Sealed chassis of a six-wheel sewer crawler. Datum: middle axle, mid-width; x aft, z up.
- Axle bearings 28 × 8 at x 0, ±150; idler pins 10 mm at ±75; side faces y ±51.
- Side covers, x ±196, z ±45.5: M4 at (±37.5, ±37.5), (±112.5, ±37.5), (±184.5, ±35).
- Lid, z 45.5, x −196 to 230: M4 at y ±45.6, x −135 to 165 every 75, and (−190.6/224.6, ±30); 5 mm dowels (130, −45.6), (−170, 45.6).
- Feet, z −34.5: M4 (−11, ±8), (48/103, 17), (128/164, ±20), (35, ±31), (110, 31); dowels (−41, ±20), (62/89, 17).
- Tray, z 19.5: M4 (−178, ±24). Sonde, z 33: M4 (193, ±21).
- Two 36 mm motors along y ±19, x −165 to −50; to come out they slide 7 mm forward, then lift, with their leads plugged in.
- Tow screws, 8 mm shoulder, M6: sides (208, 20), 1,100 N aft each. Front eyes M6 (±30, 8).
- Gas at 1 bar; 60 yearly.

Everything locates from this part, so I mill it from one block of 6061 and anodise it. At 60 a year a casting would need a pattern and still need every seat machined.

The walls are 13 mm thick, enough for an 8 mm bearing seat with a shoulder behind it and for blind holes for the idler pins. Pockets 9 mm deep lighten them between the axles. The floor is 11 mm where feet are screwed down and 4.5 mm under the motors. There the gas causes about 0.1 × 72² / (2 × 4.5²) = 13 MPa.

The bay steps up toward both ends, which makes the ledges for tray and sonde. A recess in the front ledge leaves room for the motors' plugs. Below the sonde the tail stays solid, so the tow screws end in metal and can't leak. The lid's cord seal lies in a groove between the bay and the screws.

The part in CadQuery (millimetres):

```python
"""Body."""

import cadquery as cq

PITCH = {1.6: 0.35, 2: 0.4, 3: 0.5, 4: 0.7, 5: 0.8, 6: 1}  # ISO 261 coarse threads
LEAD = 0.4
GROOVE_W = 2.7
GROOVE_DEEP = 1.5
TRAY_SCREW_IN = 7
SIDES = (-1, 1)
EYE_D = 6  # thread
EYE_L = 13  # thread length below the collar
AXLE_PITCH = 150
AXLES = (-AXLE_PITCH, 0, AXLE_PITCH)
IDLERS = (-AXLE_PITCH / 2, AXLE_PITCH / 2)
BODY_FRONT, BODY_TAIL, BODY_Y, BODY_Z = -196, 230, 51, 45.5
BODY_CORNER, TAIL_UNDER, TAIL_CORNER, TAIL_ROOT = 24, 7, 14, 12
WALL, FLOOR_Z, BAY_R, FOOT_SCREW_IN = 13, -34.5, 12, 6.5
BAY_Y = BODY_Y - WALL
BAY_FRONT, BAY_REAR, LEDGE_Z, TAIL_FLOOR_Z = -173, 183, 19.5, 33
SUMP_FRONT, SUMP_REAR, SUMP_Z = -171, -52, -41  # thin floor under the motors
PLUG_ROOM_Y, PLUG_ROOM_Z = 20, -10  # a recess in the ledge lets the drive motors in and out with their leads plugged in
RELIEFS, RELIEF_L, RELIEF_H, RELIEF_DEEP = (-107, -43, 43, 107), 44, 44, 9  # behind the gears
SEAL_LAND = 2.6  # from a bay's wall to the middle of its seal
COVER_SCREWS = [(x, z) for x in (-112.5, -37.5, 37.5, 112.5) for z in (-37.5, 37.5)] + [(x, z) for x in (-184.5, 184.5) for z in (-35, 35)]
LID_SCREW_IN = 5.4
LID_SCREWS = [(x, s * (BODY_Y - LID_SCREW_IN)) for x in range(-135, 166, 75) for s in SIDES]  # a key reaches each with the lift raised
LID_SCREWS += [(x, s * 30) for x in (BODY_FRONT + LID_SCREW_IN, BODY_TAIL - LID_SCREW_IN) for s in SIDES]
LID_DOWELS, LID_DOWEL_SUNK = [(x, s * (BODY_Y - LID_SCREW_IN)) for x, s in zip((130, -170), SIDES)], 6.5  # they set the lift's mesh
FRONT_ANCHOR_Y, FRONT_ANCHOR_Z, REAR_ANCHOR_X, REAR_ANCHOR_Z = 30, 8, 208, 20
ANCHOR_D, ANCHOR_L, ANCHOR_THREAD, ANCHOR_SCREW_IN = 8, 12, 6, 11  # ISO 7379 shoulder screw; its shoulder is let into the body
ROPE_EYE = (17, 12, 5)
ANCHOR_SUNK = ANCHOR_L - ROPE_EYE[2] - 0.3
B6001 = (12, 28, 8)
BEARING_RELIEF_D = 22
IDLER_BUSH = (10, 14, 10)
IDLER_PIN_SUNK = 9
BRACKET_AT = -47
BRACKET_SCREWS = [(36, s * 8) for s in SIDES]
BRACKET_DOWELS = [(6, s * 20) for s in SIDES]
DOWEL_D, DOWEL_L = 5, 10
UPPER_PIVOT = cq.Vector(67, 0, 70.5)
STAND_SCREWS, STAND_DOWELS = [(-19, 17), (36, 17)], [(-5, 17), (22, 17)]
GUARD_LEGS = [(35, -31), (35, 31), (110, 31)]
TRAY_SCREWS = [(-178, s * 24) for s in SIDES]
CONVERTER_X = 146
CONVERTER_Y = 0
CONVERTER_HOLES = [(x, s * 20) for x in (-18, 18) for s in SIDES]
SONDE_X, SONDE_HOLES = 193, [(0, s * 21) for s in SIDES]
UP = (0, 0, 1)
FORE = (-1, 0, 0)


def oblong(z, x0, x1, y, r, height):
    """A block with rounded corners that stands on z."""
    return (
        cq.Workplane("XY", origin=((x0 + x1) / 2, 0, z))
        .rect(x1 - x0, 2 * y)
        .extrude(height)
        .edges("|Z")
        .fillet(r)
    )


def bore(part, points, out, d, depth, lead=0):
    """Holes that open toward out."""
    into = cq.Vector(*out) * -1
    holes = [cq.Solid.makeCylinder(d / 2, depth, cq.Vector(*p), into) for p in points]
    part = part.cut(cq.Workplane().newObject(holes))
    if lead:
        leads = [cq.Solid.makeCone(d / 2 + lead, d / 2, lead, cq.Vector(*p), into) for p in points]
        part = part.cut(cq.Workplane().newObject(leads))
    return part


def tap(part, points, out, m, screwed):
    """Blind threads for screws that enter so far, with room for the tap."""
    depth = screwed + 1.6 * PITCH[m]
    part = bore(part, points, out, m, depth)
    return bore(part, points, out, m - PITCH[m], depth + 1.6 * PITCH[m])


def lid_seal_block(grow):
    reach = SEAL_LAND + grow
    return oblong(BODY_Z - GROOVE_DEEP, BODY_FRONT + WALL - reach, BODY_TAIL - WALL + reach, BAY_Y + reach, BAY_R + reach, GROOVE_DEEP)


body = (
    cq.Workplane("XZ")
    .moveTo(BODY_FRONT, BODY_Z)
    .lineTo(BODY_FRONT, -BODY_Z + BODY_CORNER)
    .tangentArcPoint((BODY_FRONT + BODY_CORNER, -BODY_Z), relative=False)
    .lineTo(-BODY_FRONT - BODY_CORNER, -BODY_Z)
    .tangentArcPoint((-BODY_FRONT, -BODY_Z + BODY_CORNER), relative=False)
    .lineTo(-BODY_FRONT, TAIL_UNDER - TAIL_ROOT)
    .tangentArcPoint((-BODY_FRONT + TAIL_ROOT, TAIL_UNDER), relative=False)
    .lineTo(BODY_TAIL, TAIL_UNDER)
    .lineTo(BODY_TAIL, BODY_Z)
    .close()
    .extrude(BODY_Y, both=True)
    .edges("|Z")
    .edges(">X")
    .fillet(TAIL_CORNER)
)

# The steps of the body's hollow, from the top down
steps = (
    (BODY_FRONT + WALL, BODY_TAIL - WALL, BAY_Y, TAIL_FLOOR_Z),
    (BODY_FRONT + WALL, BAY_REAR, BAY_Y, LEDGE_Z),
    (BAY_FRONT, BAY_REAR, BAY_Y, FLOOR_Z),
    (SUMP_FRONT, SUMP_REAR, BAY_Y - 2, SUMP_Z),
)
for x0, x1, y, z in steps:
    body = body.cut(oblong(z, x0, x1, y, BAY_R, BODY_Z - z))
body = body.cut(oblong(PLUG_ROOM_Z, BODY_FRONT + WALL, BAY_FRONT + 2 * BAY_R, PLUG_ROOM_Y, BAY_R, LEDGE_Z - PLUG_ROOM_Z))
body = body.cut(lid_seal_block(GROOVE_W / 2).cut(lid_seal_block(-GROOVE_W / 2)))

body = tap(body, [(x, y, BODY_Z) for x, y in LID_SCREWS], UP, 4, 8)
body = bore(body, [(x, y, BODY_Z) for x, y in LID_DOWELS], UP, DOWEL_D, LID_DOWEL_SUNK + 1, LEAD)
body = tap(body, [(x, y, LEDGE_Z) for x, y in TRAY_SCREWS], UP, 4, TRAY_SCREW_IN)
body = tap(body, [(SONDE_X + x, y, TAIL_FLOOR_Z) for x, y in SONDE_HOLES], UP, 4, 6)
feet = [(BRACKET_AT + x, y) for x, y in BRACKET_SCREWS] + [(UPPER_PIVOT.x + x, y) for x, y in STAND_SCREWS] + [(CONVERTER_X + x, CONVERTER_Y + y) for x, y in CONVERTER_HOLES]
body = tap(body, [(x, y, FLOOR_Z) for x, y in feet + GUARD_LEGS], UP, 4, FOOT_SCREW_IN)
dowels = [(BRACKET_AT + x, y) for x, y in BRACKET_DOWELS] + [(UPPER_PIVOT.x + x, y) for x, y in STAND_DOWELS]
body = bore(body, [(x, y, FLOOR_Z) for x, y in dowels], UP, DOWEL_D, DOWEL_L / 2 + 1, LEAD)

for s in SIDES:
    out, y = (0, s, 0), s * BODY_Y
    body = bore(body, [(x, y, 0) for x in AXLES], out, B6001[1], B6001[2], LEAD)
    body = bore(body, [(x, y, 0) for x in AXLES], out, BEARING_RELIEF_D, WALL)
    body = bore(body, [(x, y, 0) for x in IDLERS], out, IDLER_BUSH[0], IDLER_PIN_SUNK, LEAD)
    reliefs = (
        cq.Workplane("XZ", origin=(0, s * (BODY_Y - RELIEF_DEEP / 2), 0))
        .pushPoints([(x, 0) for x in RELIEFS])
        .box(RELIEF_L, RELIEF_H, RELIEF_DEEP)
        .edges("|Y")
        .fillet(10)
    )
    body = body.cut(reliefs)
    body = tap(body, [(x, y, z) for x, z in COVER_SCREWS], out, 4, 6.5)
    body = bore(body, [(REAR_ANCHOR_X, y, REAR_ANCHOR_Z)], out, ANCHOR_D, ANCHOR_SUNK, LEAD)
    body = tap(body, [(REAR_ANCHOR_X, y - s * ANCHOR_SUNK, REAR_ANCHOR_Z)], out, ANCHOR_THREAD, ANCHOR_SCREW_IN)
body = tap(body, [(BODY_FRONT, s * FRONT_ANCHOR_Y, FRONT_ANCHOR_Z) for s in SIDES], FORE, EYE_D, EYE_L)

result = body
```
